- Upper body of a small robot that drives under vehicles; 150 a year. Wet floors, IP53, antennas inside.
- Datum: ground, midway between the axles; z up, nose toward −y. Millimetres.
- Floor plate, top at z 27: M3 screws at (±60, −130), (±90.5, ±15), (±60, 127.5); 1.5 foam gasket.
- Four arm heads, 45 long, 42.4 high, at (±90, ±101, 49), rising 6.1. Wheels begin at x ±101.5, the 55 mm flanges of their motor housings at ±98.5.
- Four motor wells on the floor plate keep the wheels' spray from the electrics. Their rims, 50 wide about y ±100 and up to z 75.2, stand in the shell at x ±80.5 to ±84.5, with foam between, squeezed from 3 to 2. The arms pivot at y ±51, z 49; foam wipers, 6 thick, close round them at y ±70.
- Camera head, 32 wide, tilts 0–72° about y −114, z 49, between a servo and a bearing cup.
- Cover on top at z 83, on a foam gasket round the hatch, held by an M4 screw at (0, −63) and two hooks under the hatch's rear edge. Battery, 72 × 58, and plugs are reached beneath it.
- Handles: M4 at y ±32.5, z 50; 65 N upward, 20 outboard.
- Headlamps and indicators in the nose; marker strips, 38 × 4.6, at (±93, −99); 33 × 13 meter, M8 socket and pairing lamp in the tail.

The antennas rule out metal, and 150 a year rules out a mould this large. I sinter the shell in PA12, standing on its tail, with 2.2 mm walls, and paint it.

The arches are 51 mm wide and reach z 77.2. A raised arm head reaches 49 + 6.1 + 21.2 = 76.3, which leaves 0.9 mm. Over the front arches the wall thins to 79 − 77.2 = 1.8 mm, and to 1.4 mm under the marker strips, which are let in by 0.4 mm.

Eight bosses take threaded inserts for the floor plate's screws. Each ends in a foot that stands on the plate, 1 mm lower than the edge over the gasket, so the gasket is squeezed by a third however hard the screws are tightened.

The handle's load bends the flank, so a raised plate of 82 × 30 mm makes it 3.2 mm thick there. The deck has a hatch of 124 × 150 mm for the battery and plugs.

The camera sits in a recess 54 mm wide. Its back slopes at 40° to clear the upward view, and two 4 mm holes drain its floor. The servo's seat and the bearing cup's are printed on the recess's cheeks.

CAD program (build123d, mm):

```python
"""Shell."""

from functools import cache
from math import radians, sqrt, tan
from build123d import *

WHEEL_R = 49
AXLE_Y = 101
AXLE_Z = WHEEL_R
TILT_Y = -114
TILT_Z = 49
CORNERS = {"front left": (1, -1), "front right": (-1, -1), "rear left": (1, 1), "rear right": (-1, 1)}
CLEAR = {2: 2.4, 2.5: 2.9, 3: 3.4, 4: 4.5}
PILOT = {2.2: 1.7, 2.9: 2.3}  # tapping screws in PA12
SIDE, NOSE, NOSE_R, CORNER_R, WALL = 97.5, -142, 480, 24, 2.2
TAIL = 136
BOTTOM, DECK, EAVE, FENDER = 24, 83, 75, 79
DECK_OUTLINE = (84.5, -71, 36, 130, 0.7)  # half width, front, length of the front corners, rear, their fullness
EAVE_OUTLINE = (100.5, -260, 200, 142, 1.3)
ROOF_FLAT = 50
FENDER_TOP, FENDER_FOOT = (87, 46, 8), (62, 76, 24)  # inner edge, length and corner of the flat, and of its ramp
RECESS_HALF, RECESS_TOP, RECESS_BACK, RECESS_SLOPE = 27, -72, -92.5, 40
RECESS_FLARE = [(-60, 70, 47), (-131, 66, 43), (-142, 58.8, 53)]  # y, foot of the bevel, half width at FLARE_Z
FLARE_Z, RIM_BLEND, EDGE_BLEND, CHEEK_BLEND = 86, 1.5, 1.2, 3
CHIN_Y, CHIN_Z, CHIN_BLEND = -132, 32.5, 4
DRAINS, DRAIN_D = [(u * 20, RECESS_BACK - 6) for u in (1, -1)], 4  # in the floor of the camera's recess
ARCH_X, ARCH_W, ARCH_TOP, ARCH_R = 84.5, 51, 77.2, 9
FLANK_PAD = (82, 30, 1)  # length, height and rise of the plate behind each handle
FLANK_SEAMS, SEAM = (30, 73.5), (128, 0.8, 0.5)  # heights; length, width and depth
HATCH_W, HATCH_Y, HATCH_R = 124, (-40, 110), 12  # hatch under the cover, over the battery and the sockets
SHELL_SCREWS = [(s * x, y) for s in (1, -1) for x, y in ((60, -130), (90.5, -15), (90.5, 15), (60, 127.5))]
BOSS_D, BOSS_H = 8, 9
STRIP = (4.6, 38, 0.8)
STRIP_X = 93
FRONT_STRIP_Y = -99
STRIP_SEAT = 0.4
TAIL_Z = 64
METER = (33, 13, 12)
JACK_X = 28
JACK_THREAD = 8  # 5.5 x 2.1 barrel socket, M8 x 1
TETHER_L = 16
TETHER_STUD = 3
PANEL_OUTLINE = [(31.5, 28, 3), (89.5, 28, 2), (89.5, 74, 2), (48, 74, 4), (31.5, 56.5, 4)]  # x, z, corner radius
PANEL_SEAT = 1.2
PANEL_GAP = 0.7
LAMP_X, LAMP_Z = 60.5, 50.5
LAMP_BOX = (35, 22, 6)
INDICATOR_X = 37.8
INDICATOR_Z = 42
INDICATOR_STEM = 6
COVER_HALF = 77
COVER_FRONT = -63
COVER_REAR = 127
COVER_FRONT_R = 210
COVER_REAR_R = 520
COVER_CORNER = 20
WING_ROOT = 60
WING_TIP = 69
LATCH_Y = -63
LATCH_BOSS, LATCH_INSERT, LATCH_HOLE = (11, 10), (5, 6), 7.5  # diameter and length of each; the hole is blind, as it lies outside the cover's gasket
LOOM_END = 46
HANDLE_Z = 50
HANDLE_L = 74
HANDLE_LEG = 9
HANDLE_SCREW = (HANDLE_L - HANDLE_LEG) / 2
SEAL_Y = 100
SEAL_SPAN = 54
SEAL_T = 4
SEAL_DRAFT = 2  # its far leg leans by this much, so that the shell wedges it as it comes down
SEAL_X = ARCH_X - SEAL_T
SEAL_NEAR = SEAL_Y - SEAL_SPAN / 2
WIPER_T = 6  # two foam halves round the arm, which meet at the pivot's height
WIPER_GROOVE, WIPER_RAMP = 0.6, (1.2, 6)  # their groove in the flank; depth and height of its lead-in
WIPER_BACK = SEAL_X - 0.5
WIPER_Y = SEAL_NEAR - WIPER_T / 2
BUNDLE = 3.6
BRIDGE, BRIDGE_SLOT = (5, 2, 8), (3.4, 2)  # the bar that a tie goes round: width, thickness and length; the slot behind it
LOOM_DROP = BUNDLE / 2 + BRIDGE[1] + BRIDGE_SLOT[1]
STRIP_HOLE, STRIP_WAY, STRIP_LEAD = 4.4, (3.4, 3.2), STRIP[1] / 2 - 3  # a strip's two-pole SH plug, 3 x 2.8, passes them
STRIP_WIRE = (87.5, 75.3)  # x and z of the front strip's way through the arch's wall
FLOOR_T, FLOOR_GAP, FLOOR_NOTCH = 3, 0.3, 88
FLOOR = BOTTOM + FLOOR_T
FLOOR_GASKET, FOOT_D, FOOT_H = (3, 1.5), 6, 1  # the gaskets' width and thickness; each boss has a foot that sets their squeeze
SOLE, WIPER_LAND = FLOOR + FOOT_H, 2 * AXLE_Z - FLOOR
TILT_LIP = 0.7
SERVO = (22.8, 12.2, 24)
SERVO_OFFSET = 5.3
SERVO_EARS = 27.8
SERVO_SEAT = 5
SERVO_WALL = 1.2
CUP_D = 18
CUP_L = 5
CUP_FLANGE = (30, 2)
CUP_SCREWS = [(u * 12.5, 0) for u in (1, -1)]
SERVO_X = RECESS_HALF + SERVO_WALL + SERVO_SEAT + 0.2
UP = (Align.CENTER, Align.CENTER, Align.MIN)
DOWN = (Align.CENTER, Align.CENTER, Align.MAX)


def at(origin, z, x):
    return Location(Plane(origin, x_dir=x, z_dir=z))


def rounded(points):
    """An outline through (x, y, corner radius)."""
    with BuildSketch() as s:
        with BuildLine():
            Polyline(*[p[:2] for p in points], close=True)
        make_face()
        for x, y, r in points:
            if r:
                fillet(s.vertices().sort_by_distance((x, y, 0))[0], r)
    return s.sketch


def both_sides(points):
    return points + [(-x, *rest) for x, *rest in points[::-1]]


def outline(points, plane=Plane.XZ):
    """A straight-sided section; on Plane.XZ the points are x and z."""
    with BuildSketch(plane) as s:
        with BuildLine():
            Polyline(*points, close=True)
        make_face()
    return s.sketch


def oblong(width, length, r, centre=(0, 0), z=0):
    with BuildSketch(Plane.XY.offset(z)) as s:
        with Locations(centre):
            RectangleRounded(width, length, r) if 2 * r < min(width, length) else SlotOverall(max(width, length), 2 * r, rotation=90 * (length > width))
    return s.sketch


def bore(d, depth):
    """A hole from the current locations downward."""
    Cylinder(d / 2, depth, align=DOWN, mode=Mode.SUBTRACT)


def nose_y(x):
    return NOSE + NOSE_R - sqrt(NOSE_R**2 - x**2)


def on_nose(x, z):
    """A place on the curved nose, with z pointing out of it."""
    return at((x, nose_y(x), z), (x, nose_y(x) - NOSE - NOSE_R, 0), (NOSE + NOSE_R - nose_y(x), x, 0))


def on_tail(x):
    return at((x, TAIL, TAIL_Z), (0, 1, 0), (-1, 0, 0))


def tie_bridge(depth=LOOM_DROP):
    """What a cable tie holds leads on. They run along z, and the wall that it stands on lies at this depth under them."""
    with BuildPart() as p:
        with Locations((0, -BUNDLE / 2)):
            Box(BRIDGE[0], depth - BUNDLE / 2, BRIDGE[2], align=(Align.CENTER, Align.MAX, Align.CENTER))
        with Locations((0, -BUNDLE / 2 - BRIDGE[1])):
            Box(BRIDGE[0], BRIDGE_SLOT[1], BRIDGE_SLOT[0], align=(Align.CENTER, Align.MAX, Align.CENTER), mode=Mode.SUBTRACT)
    return p.part


SHELL_TIE = at((HATCH_W / 2 + BRIDGE[0] / 2 + 0.5, LOOM_END, DECK - WALL - LOOM_DROP), (0, -1, 0), (-1, 0, 0))


def plan(inset=0, z=0):
    with BuildSketch(Plane.XY.offset(z)) as s:
        with Locations((0, TAIL - inset)):
            Rectangle(2 * (SIDE - inset), TAIL - NOSE + 10, align=(Align.CENTER, Align.MAX))
        with Locations((0, NOSE + NOSE_R)):
            Circle(NOSE_R - inset, mode=Mode.INTERSECT)
        fillet(s.vertices(), CORNER_R - inset)
    return s.sketch


def roof_outline(sizes, z, inset):
    half, front, corner, rear, fullness = sizes
    half, rear, r = half - inset / 4, rear - inset / 2, sizes[0] - 68
    with BuildSketch(Plane.XY.offset(z - inset)) as s:
        with BuildLine():
            for side in (1, -1):
                Bezier((side * ROOF_FLAT, front), (side * half, front), (side * half, front + corner), weights=[1, fullness, 1])
                Line((side * half, front + corner), (side * half, rear - r))
                RadiusArc((side * half, rear - r), (side * (half - r), rear), -side * r)
            Line((-ROOF_FLAT, front), (ROOF_FLAT, front))
            Line((r - half, rear), (half - r, rear))
        make_face()
    return s.sketch


def nose_recess(grow=0):
    """The well of the camera head, with its bevelled cheeks and the slope that clears the upward view."""
    half, slope, top = RECESS_HALF + grow, tan(radians(RECESS_SLOPE)), DECK - 1.3 * grow
    back = RECESS_BACK + grow
    with BuildPart() as p:
        loft([outline(both_sides([(half, 15), (half, foot - grow / 2), (wide + 1.5 * grow, FLARE_Z)]), Plane.XZ.offset(-y))
              for y, foot, wide in RECESS_FLARE], ruled=True)
        side = [(NOSE - 5, 10), (back, 10), (back, top + (back - RECESS_TOP) * slope), (RECESS_TOP + 10, top + 10 * slope), (NOSE - 5, top + 10 * slope)]
        extrude(outline(side, Plane.YZ), SIDE, both=True, mode=Mode.INTERSECT)
    return p.part


def on_recess_rim(edge):
    box, middle = edge.bounding_box(), edge.center()
    return abs(middle.X) < ROOF_FLAT - 2 and middle.Y > NOSE + 4 and box.max.Y < RECESS_TOP + 0.5 and box.min.Z > FENDER - 1


def on_cheek_edge(edge):
    return abs(abs(edge.center().X) - RECESS_HALF) < 0.2 and edge.center().Y < NOSE + 2 and edge.bounding_box().size.Z > 20


def chin_blends():
    """The hollow corners between the chin and the cheeks."""
    with BuildSketch(Plane.XY.offset(BOTTOM)) as s:
        with Locations((0, CHIN_Y - CHIN_BLEND)):
            Rectangle(2 * RECESS_HALF + WALL, CHIN_BLEND + 1, align=(Align.CENTER, Align.MIN))
        with Locations((0, CHIN_Y)):
            RectangleRounded(2 * RECESS_HALF, 4 * CHIN_BLEND, CHIN_BLEND, align=(Align.CENTER, Align.MAX), mode=Mode.SUBTRACT)
    return s.sketch


def fenders_and_haunches():
    """The flats over the front wheels, and the deck's spread under the cover's wings."""
    with BuildPart() as p:
        for side in (1, -1):
            loft([oblong(60, length, r, (side * (x + 30), FRONT_STRIP_Y), z) for (x, length, r), z in ((FENDER_FOOT, EAVE - 1), (FENDER_TOP, FENDER))], ruled=True)
        extrude(cover_outline(-0.5, EAVE - 2), DECK - EAVE + 2)
        extrude(plan(0.2, BOTTOM), DECK, mode=Mode.INTERSECT)
    return p.part


@cache
def hull(inset):
    """The outer body of the shell or, with an inset, the room in it."""
    with BuildPart() as p:
        loft([roof_outline(EAVE_OUTLINE, 20, inset), roof_outline(EAVE_OUTLINE, EAVE, inset), roof_outline(DECK_OUTLINE, DECK, inset)], ruled=True)
        extrude(plan(inset, BOTTOM - inset), DECK, mode=Mode.INTERSECT)
        if not inset:
            fillet([e for e in p.edges() if e.bounding_box().size.Z < 10 and e.bounding_box().max.Z < DECK - 0.1], EDGE_BLEND)
            add(fenders_and_haunches())
        add(nose_recess(inset), mode=Mode.SUBTRACT)
        if not inset:
            fillet([e for e in p.edges() if on_cheek_edge(e)], CHEEK_BLEND)
            fillet([e for e in p.edges() if on_recess_rim(e)], RIM_BLEND)
    return p.part


def room():
    """The inside of the shell, less the lands over and beyond each motor well."""
    near, far = SEAL_NEAR - WIPER_T, SEAL_Y + SEAL_SPAN / 2
    land = [(near, WIPER_LAND), (far - 1, WIPER_LAND), (far - 1, 0), (-NOSE, 0), (-NOSE, DECK), (near, DECK)]
    with BuildPart() as p:
        add(hull(WALL))
        for u, v in CORNERS.values():
            extrude(outline([(v * y, z) for y, z in land], Plane.YZ.offset(u * WIPER_BACK)), 20, dir=(u, 0, 0), mode=Mode.SUBTRACT)
    return p.part


def seal_seat(inset=0):
    """The arch round a motor well's rim; the origin lies on the floor gasket, under its middle, and x points away from the pivot."""
    half, top, r = SEAL_SPAN / 2 - inset, ARCH_TOP - SOLE - inset, ARCH_R - inset
    return rounded([(half + SEAL_DRAFT, 0, 0), (half, top, r), (-half, top, r), (-half, 0, 0)])


def on_seal(u, v):
    """The middle plane of a well's seal."""
    return at((u * (SEAL_X + SEAL_T / 2), v * SEAL_Y, SOLE), (v, 0, 0), (0, v, 0))


def floor_outline(gap=FLOOR_GAP, z=0):
    with BuildSketch(Plane.XY.offset(z)) as s:
        add(plan(WALL + gap))
        with Locations((0, RECESS_BACK + WALL + gap)):
            RectangleRounded(2 * (RECESS_HALF + WALL + gap), 70, 3 + gap, align=(Align.CENTER, Align.MAX), mode=Mode.SUBTRACT)
    return s.sketch


def floor_band(outer, inner):
    """A band between two insets of the floor's outline, along nose, recess and tail."""
    with BuildSketch() as s:
        add(floor_outline(outer))
        add(floor_outline(inner), mode=Mode.SUBTRACT)
        Rectangle(2 * ARCH_X - 0.4, -2 * NOSE, mode=Mode.INTERSECT)
    return s.sketch


def feet(places):
    """A foot and an insert's hole under each boss."""
    with Locations(*[Pos(x, y, FLOOR) * Rot(180, 0, 0) for x, y in places]):
        Cylinder(FOOT_D / 2, FOOT_H, align=DOWN)
        bore(4, 7)


def hatch(grow=0, z=0):
    return oblong(HATCH_W + 2 * grow, HATCH_Y[1] - HATCH_Y[0] + 2 * grow, HATCH_R + grow, (0, sum(HATCH_Y) / 2), z)


def panel_skin(points, outer, inner, grow=0):
    """A patch of the nose's wall between two insets, with this outline as seen from the front."""
    with BuildPart() as p:
        extrude(plan(outer, BOTTOM), DECK - BOTTOM)
        extrude(plan(inner, BOTTOM), DECK - BOTTOM, mode=Mode.SUBTRACT)
        with BuildSketch(Plane.XZ.offset(AXLE_Y)):
            add(rounded(points))
            if grow:
                offset(amount=grow)
        extrude(amount=50, mode=Mode.INTERSECT)
    return p.part


@cache
def make_shell():
    servo = at((SERVO_X, TILT_Y + SERVO_OFFSET, TILT_Z), (1, 0, 0), (0, 1, 0))
    cup = at((-RECESS_HALF - TILT_LIP - CUP_L, TILT_Y, TILT_Z), (-1, 0, 0), (0, 1, 0))
    with BuildPart() as p:
        add(hull(0))
        add(room(), mode=Mode.SUBTRACT)
        with Locations((0, CHIN_Y, BOTTOM)):
            for length, height in ((WALL, CHIN_Z - BOTTOM), (RECESS_BACK - CHIN_Y + 1, WALL)):
                Box(2 * RECESS_HALF + WALL, length, height, align=(Align.CENTER, Align.MIN, Align.MIN))
        extrude(chin_blends(), CHIN_Z - BOTTOM)
        with Locations(*[(x, y, BOTTOM + WALL) for x, y in DRAINS]):
            bore(DRAIN_D, WALL)
        # bosses for the floor plate and the thumb screw, seats of the servo and the tilt bearing
        for x, y in SHELL_SCREWS:
            way = (x / abs(x), 0) if abs(y) < AXLE_Y else (0, y / abs(y))
            extrude(oblong(BOSS_D + 2 * abs(way[0]), BOSS_D + 3 * abs(way[1]), 2, (x + way[0], y + 1.5 * way[1]), FLOOR), BOSS_H)
        with Locations((0, LATCH_Y, DECK - 1)):
            Cylinder(LATCH_BOSS[0] / 2, LATCH_BOSS[1] - 1, align=DOWN)
        with Locations(servo):
            Box(SERVO_EARS + 7, SERVO[1] + 6, SERVO_SEAT, align=DOWN)
            Box(SERVO[0] + 0.4, SERVO[1] + 0.4, SERVO_SEAT + 0.2, align=DOWN, mode=Mode.SUBTRACT)
            with GridLocations(SERVO_EARS, 1, 2, 1):
                bore(PILOT[2.2], SERVO_SEAT + 0.2)
            with Locations((-SERVO_OFFSET, 0)):
                bore(SERVO[1], SERVO_SEAT + 2)
        extrude(cup * oblong(CUP_FLANGE[0] + 2, CUP_D + 6, 8), -CUP_L)
        with Locations(cup):
            bore(CUP_D + 0.6, CUP_L + TILT_LIP)
            with Locations(*CUP_SCREWS):
                bore(PILOT[2.2], CUP_L)
        # the sole that stands on the floor gaskets
        extrude(Plane.XY.offset(SOLE) * floor_band(-0.5, FLOOR_GAP + FLOOR_GASKET[0]), 2, dir=(0, 0, 1))
        extrude(floor_outline(0, SOLE), -10, mode=Mode.SUBTRACT)
        with Locations((0, 0, SOLE)):
            Box(2 * SIDE + 2, 2 * FLOOR_NOTCH, 10, align=DOWN, mode=Mode.SUBTRACT)
        feet(SHELL_SCREWS)
        with Locations((0, LATCH_Y, DECK)):
            bore(LATCH_INSERT[0], LATCH_HOLE)
        extrude(hatch(0, DECK), -WALL - 1, mode=Mode.SUBTRACT)
        add(SHELL_TIE * tie_bridge())
        for side in (1, -1):
            # wheel arches with the seats of their seals, the flank's seams, and the plate behind the handle
            for end in (1, -1):
                arch = Plane.YZ.offset(side * ARCH_X) * oblong(ARCH_W, 70, ARCH_R, (end * AXLE_Y, ARCH_TOP - 35))
                extrude(arch, side * 20, mode=Mode.SUBTRACT)
                extrude(Pos(side * (SEAL_T / 2 + 0.3)) * on_seal(side, end) * seal_seat(), SEAL_T + 2.3, dir=(-side, 0, 0), mode=Mode.SUBTRACT)
                steps = ((WIPER_RAMP[0], SOLE), (WIPER_GROOVE, SOLE + WIPER_RAMP[1]), (WIPER_GROOVE, WIPER_LAND))
                loft([oblong(2 * depth, WIPER_T + 2 * depth - 0.8, 0.2, (side * (SIDE - WALL), end * WIPER_Y), z) for depth, z in steps], ruled=True, mode=Mode.SUBTRACT)
            with Locations(*[(side * SIDE, 0, z) for z in FLANK_SEAMS]):
                Box(2 * SEAM[2], *SEAM[:2], mode=Mode.SUBTRACT)
            flank = at((side * (SIDE + FLANK_PAD[2]), 0, HANDLE_Z), (side, 0, 0), (0, 1, 0))
            loft([flank * oblong(FLANK_PAD[0] + 2 * d, FLANK_PAD[1] + 2 * d, 3 + d, z=-d) for d in (0, FLANK_PAD[2] + 0.5)])
            with Locations(flank * Pos(HANDLE_SCREW, 0), flank * Pos(-HANDLE_SCREW, 0)):
                bore(CLEAR[4], 5)
            # headlamp, indicator and marker strip
            seat = panel_skin(PANEL_OUTLINE, -1, PANEL_SEAT, PANEL_GAP)
            with Locations(on_nose(side * LAMP_X, LAMP_Z) * Pos(0, 0, -LAMP_BOX[2])):
                Box(LAMP_BOX[0] + 0.6, LAMP_BOX[1] + 0.6, LAMP_BOX[2] + 1, align=UP, mode=Mode.SUBTRACT)
            add(seat if side > 0 else seat.mirror(Plane.YZ), mode=Mode.SUBTRACT)
            with Locations(on_nose(side * INDICATOR_X, INDICATOR_Z)):
                bore(INDICATOR_STEM + 0.6, 8)
            extrude(oblong(STRIP[0] + 0.4, STRIP[1] + 0.4, STRIP[0] / 2 + 0.2, (side * STRIP_X, FRONT_STRIP_Y), FENDER - STRIP_SEAT), 2, mode=Mode.SUBTRACT)
            with Locations((side * STRIP_X, FRONT_STRIP_Y + STRIP_LEAD, FENDER)):
                bore(STRIP_HOLE, 4)
            with Locations((side * STRIP_WIRE[0], WIPER_T - SEAL_NEAR + 1, STRIP_WIRE[1])):
                Box(STRIP_WAY[0], 16, STRIP_WAY[1], align=(Align.CENTER, Align.MAX, Align.CENTER), mode=Mode.SUBTRACT)
        # meter, charge socket with the stud of its cap, and pairing lamp
        with Locations(on_tail(0)):
            Box(METER[0] + 0.4, METER[1] + 0.4, 4, align=DOWN, mode=Mode.SUBTRACT)
        with Locations(on_tail(JACK_X)):
            bore(JACK_THREAD + 0.3, 4)
            with Locations((0, -TETHER_L)):
                bore(TETHER_STUD, 4)
        with Locations(on_tail(-JACK_X)):
            bore(5.2, 4)
    return p.part


def cover_outline(inset=0, z=0):
    half, wing, shift = COVER_HALF - inset, SIDE - inset / 5, 0.65 * inset
    with BuildSketch(Plane.XY.offset(z)) as s:
        add(outline(both_sides([(half, COVER_FRONT - 5), (half, WING_ROOT + shift), (wing, WING_TIP + 1.3 * inset), (wing, COVER_REAR + 5)]), Plane.XY))
        with Locations((0, COVER_FRONT + COVER_FRONT_R)):
            Circle(COVER_FRONT_R - inset, mode=Mode.INTERSECT)
        with Locations((0, COVER_REAR - COVER_REAR_R)):
            Circle(COVER_REAR_R - inset, mode=Mode.INTERSECT)
        rows = s.vertices().group_by(Axis.Y)
        for corners, r in zip(rows, (COVER_CORNER - inset, 14 + inset, 4, 6)):
            fillet([s.vertices().sort_by_distance(Vector(c))[0] for c in corners], r)
    return s.sketch


result = make_shell()
```
